A square-flanged connector is screwed to the flat end of a motor's cover, and this part seals the joint.

Measured from the connector's centre:
- flange 28.6 mm square and 1.6 mm thick;
- round tail of 20.9 mm, passing through a 21.5 mm hole in the cover;
- four M2.5 screws on a 23 mm square, in blind holes;
- flat room on the cover for 32 mm square.

It must keep out dust at 10 to 40 °C, stand an occasional film of oil, and stay in place while the screws are put in. 300 a year.

Both faces are flat and the screws sit close to the corners, so a flat sheet seals the joint without a groove. NBR stands oil. A thickness of 1 mm, squeezed by a fifth, takes up small errors in the two faces while the thin flange stays nearly flat.

The centre hole is 21.5 mm, the same as the cover's, so the tail enters freely, with 0.3 mm all round. Once squeezed, the rubber swells inward by about 0.4 mm where it is narrowest and touches the tail, which does no harm. Four 2.9 mm holes let the screws pass and hold the gasket in place during assembly. About 4 mm of rubber remains between each screw hole and the centre. The outline is 30.4 mm square, 0.9 mm beyond the flange on each side, with rounded corners. Cutting from sheet needs only a simple knife, which suits this number.

The model, in OpenSCAD:

```openscad
// Receptacle gasket.

$fn = 96;

RECEPTACLE_R = 2.8;
RECEPTACLE_PITCH = 23;
GASKET_T = 1;
GASKET_SIDE = 30.4;
RECEPTACLE_SCREW_CLEAR = 2.9;  // M2.5
TAIL_HOLE = 21.5;

eps = 0.01;

module rounded_square(side, r) {
    offset(r = r)
        square(side - 2 * r, center = true);
}

difference() {
    linear_extrude(height = GASKET_T)
        rounded_square(GASKET_SIDE, RECEPTACLE_R + 0.9);

    translate([0, 0, -eps])
        cylinder(h = GASKET_T + 2 * eps, d = TAIL_HOLE);

    for (sx = [-1, 1], sy = [-1, 1])
        translate([sx * RECEPTACLE_PITCH / 2, sy * RECEPTACLE_PITCH / 2, -eps])
            cylinder(h = GASKET_T + 2 * eps, d = RECEPTACLE_SCREW_CLEAR);
}
```
